A servo motor hangs below a linear slide and drives it by a belt. This plate carries the motor. Heights count from the slide's mounting face, distances rearward from the base's end.

Above, an end plate 12 mm thick offers M5 threads at ±27 mm, height 20, and 4 mm dowels at ±15, height 6.5. Clearance holes in it at ±27, height 6.5, lead to M5 threads in the base. The end plate's underside is at height 1.5.

The motor comes on a carrier 62.6 mm wide, 60.6 high and 8 thick, lying from 2 to 10 mm. Its axis is at height -43 and must move 2 mm up and down to set the belt. Behind it are M5 threads, ±26 across and ±14 from the axis. A tab, 9 mm wide at its end, reaches 34.8 mm below the axis, with an M4 thread upward. A 37 mm pulley passes through. Its belt runs up to the screw's pulley at height 37, whose 27 mm hub begins at 13 mm and must clear the plate.

The belt cover, 64 mm wide inside and 72 outside, reaches down to -79 and needs M4 at ±28, height -43. Belt pull is 100 N, peak torque 1.9 N m. Yearly: 1,200.

The belt is set by moving the carrier, so the plate guides it and lets it be clamped from behind. It is milled from 6061-T6. A pocket 63 x 65 mm and 10 mm deep guides the carrier with 0.2 mm each side. Slots through the floor let the four clamp screws and the pulley travel 2 mm each way.

The plate is 12 mm thick, and the pocket alone would leave only 2 mm to clamp on. A raised step, 6 mm thick, makes that 8 mm. The same step rises over the end plate, where four M5 and the two dowels hold it. At 63.4 mm wide it also centres the belt cover, with 0.3 mm each side.

A lug 24 mm wide stands 4 mm below the plate. An M4 screw through it pulls the carrier's tab down and so tightens the belt.

The model, in FreeCAD:

```python
"""Motor plate, drawn lying down: x across, y the height, z the distance rearward from the base's end."""

import math
import FreeCAD as App
import Part
from FreeCAD import Vector

CLEAR = {3: 3.4, 4: 4.5, 5: 5.5, 6: 6.6}
LEAD_IN = 0.5
DOWEL_FREE = 4.02
SCREW_H = 37
CENTRES = 80  # screw to motor
MOTOR_H = SCREW_H - CENTRES
TOP_H = 73
RELIEF_H = 1.5
PLATE_T = 12
BOX_W = 72
BOX_H = 152
BOX_WALL = 4
BOX_R = 6.5
BOX_LOW = TOP_H - BOX_H
BOX_SCREW_Y = 28
LUG_W, LUG_H = 24, 4
POCKET_W, POCKET_H, POCKET_DEEP, POCKET_R = 63, 65, 10, 4.5
LAP_PLAY, LAP_HIGH, LAP_T = 0.3, 26, 6  # the motor plate laps on the end plate and pilots the belt cover
LAP_SCREW_Y = 27
LAP_SCREW_LOW = 6.5
LAP_SCREW_HIGH = 20
LAP_DOWEL_Y = 15
LAP_SLOT_W, LAP_SLOT_PLAY, LAP_SEAM = 4.1, 1, 0.2  # the far dowel stands in slots; the plates' edges stay apart
LAP_W, LAP_LOW = BOX_W - 2 * (BOX_WALL + LAP_PLAY), BOX_LOW + BOX_WALL + LAP_PLAY
TENSION = 2  # it slides so far each way
SLIDE_T = 8
SLIDE_EDGE = 0.3
SLIDE_SCREW = (26, 14)
TAB_HALF, TAB_H, TAB_ROOM = 4.5, 4.5, 1.5  # the draw screw's thread lies in a tab under the carrier
PULLEY_SLOT = 39  # the motor's pulley passes through the plate
DRAW_X, DRAW_H = POCKET_DEEP - SLIDE_T / 2, BOX_LOW - LUG_H


def both(*spots):
    """Each spot, and its mirror image across the first coordinate."""
    return [(side * a, b) for a, b in spots for side in (-1, 1)]


def whole(half):
    """A symmetric outline from its right half; a corner is (across, height) or (across, height, radius)."""
    return [*half, *[(-p[0], *p[1:]) for p in reversed(half)]]


def tabbed(width, height, tab):
    """A rounded rectangle about the motor's axis, with a sloping tab under it that ends so far to each side."""
    low = MOTOR_H - height / 2
    return whole([(tab, low - TAB_H, POCKET_R), (tab + TAB_H, low, POCKET_R), (width / 2, low, POCKET_R), (width / 2, low + height, POCKET_R)])


LAP_OUTLINE = whole([(LAP_W / 2, LAP_LOW, BOX_R), (LAP_W / 2, LAP_HIGH, 3), (14, LAP_HIGH, 2), (8, 20, 8)])
POCKET_OUTLINE = tabbed(POCKET_W, POCKET_H, TAB_HALF + TAB_ROOM)
LAP_LOW_SPOTS, LAP_HIGH_SPOTS, LAP_DOWELS = both((LAP_SCREW_Y, LAP_SCREW_LOW)), both((LAP_SCREW_Y, LAP_SCREW_HIGH)), both((LAP_DOWEL_Y, LAP_SCREW_LOW))
BOX_LOW_SPOTS = both((BOX_SCREW_Y, MOTOR_H))
SLIDE_SPOTS = both(*[(SLIDE_SCREW[0], MOTOR_H + side * SLIDE_SCREW[1]) for side in (-1, 1)])


def profile(corners, z=0):
    """A face through corners at height z, rounded where they give a radius."""
    points = [Vector(p[0], p[1], z) for p in corners]
    bends = []  # start, middle and end of each corner's arc
    for i, corner in enumerate(corners):
        p = points[i]
        if len(corner) < 3:
            bends.append((p, None, p))
            continue
        radius = corner[2]
        back = (points[i - 1] - p).normalize()
        ahead = (points[(i + 1) % len(points)] - p).normalize()
        half = back.getAngle(ahead) / 2
        reach = radius / math.tan(half)
        middle = p + (back + ahead).normalize() * (radius / math.sin(half) - radius)
        bends.append((p + back * reach, middle, p + ahead * reach))
    edges = []
    for i, (start, middle, end) in enumerate(bends):
        if middle is not None:
            edges.append(Part.Arc(start, middle, end).toShape())
        edges.append(Part.LineSegment(end, bends[(i + 1) % len(bends)][0]).toShape())
    return Part.Face(Part.Wire(edges))


def slot(centre, half, width, height):
    """A slot's solid; half leads from its centre to the centre of one round end."""
    tip = Vector(half).normalize() * (width / 2)
    side = Vector(-tip.y, tip.x, 0)
    a, b = centre + half, centre - half
    edges = [
        Part.Arc(a - side, a + tip, a + side).toShape(),
        Part.LineSegment(a + side, b + side).toShape(),
        Part.Arc(b + side, b - tip, b - side).toShape(),
        Part.LineSegment(b - side, a - side).toShape(),
    ]
    return Part.Face(Part.Wire(edges)).extrude(Vector(0, 0, height))


def drilled(d, deep, spots):
    """Holes from the rear face, so deep."""
    return [Part.makeCylinder(d / 2, deep, Vector(a, b, PLATE_T + LAP_T - deep)) for a, b in spots]


plate = profile(whole([(LUG_W / 2, BOX_LOW - LUG_H), (LUG_W / 2, BOX_LOW), (BOX_W / 2, BOX_LOW), (BOX_W / 2, RELIEF_H - LAP_SEAM)])).extrude(Vector(0, 0, PLATE_T))
lap = profile(LAP_OUTLINE, PLATE_T).extrude(Vector(0, 0, LAP_T))
plate = plate.fuse(lap).removeSplitter()
plate = plate.makeChamfer(LEAD_IN, [e for e in plate.Edges if e.CenterOfMass.z > PLATE_T + LAP_T - 0.01])

plate = plate.cut(profile(POCKET_OUTLINE).extrude(Vector(0, 0, POCKET_DEEP)))
front = min(plate.Faces, key=lambda f: f.CenterOfMass.z)
pocket_rim = min(front.Wires, key=lambda w: w.BoundBox.DiagonalLength)
plate = plate.makeChamfer(SLIDE_EDGE, pocket_rim.Edges)

# the pulley and the carrier's clamp screws move in these slots as the belt is tightened
cuts = [slot(Vector(0, MOTOR_H, 0), Vector(0, TENSION, 0), PULLEY_SLOT, PLATE_T + LAP_T)]
cuts += [slot(Vector(a, b, 0), Vector(0, TENSION, 0), CLEAR[5], PLATE_T + LAP_T) for a, b in SLIDE_SPOTS]

cuts.append(Part.makeCylinder(CLEAR[4] / 2, 2 * LUG_H, Vector(0, DRAW_H, DRAW_X), Vector(0, 1, 0)))
cuts += drilled(4, PLATE_T + LAP_T - POCKET_DEEP, BOX_LOW_SPOTS)
cuts += drilled(CLEAR[5], LAP_T, LAP_LOW_SPOTS + LAP_HIGH_SPOTS)

# a dowel hole with a lead-in
dowel = Vector(*LAP_DOWELS[0], PLATE_T)
r = DOWEL_FREE / 2
corners = [(0, 0), (r + 0.3, 0), (r, 0.3), (r, LAP_T), (0, LAP_T), (0, 0)]
section = Part.Face(Part.makePolygon([dowel + Vector(x, 0, z) for x, z in corners]))
cuts.append(section.revolve(dowel, Vector(0, 0, 1), 360))
cuts.append(slot(Vector(*LAP_DOWELS[1], PLATE_T), Vector(LAP_SLOT_PLAY / 2, 0, 0), LAP_SLOT_W, LAP_T))

for tool in cuts:
    plate = plate.cut(tool)

result = plate
Part.show(result)
```
